Two cables leave a flat motor through a well in its cast iron mounting face. This part closes the well. Take x across and y toward the cable side, both from the motor's axis; depths count from the mounting plane.

- Openings to cover: the well, x ±10 mm, y 68.5 to 81; a channel at x −9 to −1, down to y 63; a channel at x 1 to 9 that runs on toward the axis and spreads to x −4 to 12 below y 58.
- A round cover, 110 mm across and centred on the axis, lies on the same floor and takes over from there.
- The floor is 2.5 mm deep, and nothing may rise above the mounting plane. A recess will be milled to follow the part's outline; a wall stands at y 81.
- A rubber bush in the well pushes up with about 10 N.
- It must come off with hand tools.

With only 10 N to hold down, a flat plate of 2 mm DC01 is ample, and it ends 0.5 mm below the mounting plane. It is laser cut, since the outline is irregular, and zinc plated.

Over the well the plate is 21.4 mm wide, which laps each side by 0.7 mm. Its inner edge is an arc of 55.3 mm radius, 0.3 mm clear of the round cover.

The two M3 screws need solid iron. One fits at x −6, y 60, below the end of the left channel. The right channel runs straight through, so the other screw has to stand beyond it, at x 13. That is why the plate has a lobe on this side only, out to x 17.7. Both countersinks, 6 mm across, keep 1.7 mm of metal to the side edges. The heads lie flush.

The part in build123d (millimetres):

```python
"""Cable plate. Closes the cable well; its origin is the centre of the arc that meets the cover.

z = 0 is the underside, on the recess floor 2.5 below the mounting plane; z points out toward that plane.
"""

from build123d import *

CLEARANCE = {2.5: 2.9, 3: 3.4, 4: 4.5}  # ISO 273 medium
CAVITY_D = 92
SHEET, SHEET_PLAY = 2, 0.3
COVER_D = 110
COUNTERSINK = 6
PLATE_W, PLATE_Y, PLATE_R, LOBE_X, LOBE_Y = 22, 81, 6, 18, 68
PLATE_SCREWS = [(-6, 60), (13, 60)]


def outline(points, plane=Plane.XY):
    """A polygon; a third number at a point rounds that corner."""
    clockwise = sum(a[0] * b[1] - a[1] * b[0] for a, b in zip(points, points[1:] + points[:1])) < 0
    with BuildSketch(plane) as sketch:
        Polygon(*[p[:2] for p in (points[::-1] if clockwise else points)], align=None)
        for p in points:
            if len(p) == 3:
                fillet(sketch.vertices().sort_by_distance((*p[:2], 0))[0], p[2])
    return sketch.sketch


def facing_up(points, z):
    return [Location((x, y, z)) for x, y in points]


def plate_corners(play=0):
    """The cable plate's pocket, or with play the plate; it starts inside the cover's circle."""
    x, lobe, r = PLATE_W / 2 - play, LOBE_X - play, PLATE_R - play
    return [(lobe, CAVITY_D / 2), (lobe, LOBE_Y - play, r), (x, LOBE_Y - play), (x, PLATE_Y - play, r), (-x, PLATE_Y - play, r), (-x, CAVITY_D / 2)]


with BuildPart() as plate:
    extrude(outline(plate_corners(SHEET_PLAY)), SHEET)
    Hole(COVER_D / 2 + SHEET_PLAY)
    with Locations(facing_up(PLATE_SCREWS, SHEET)):
        CounterSinkHole(CLEARANCE[3] / 2, COUNTERSINK / 2, counter_sink_angle=90)

result = plate.part
```
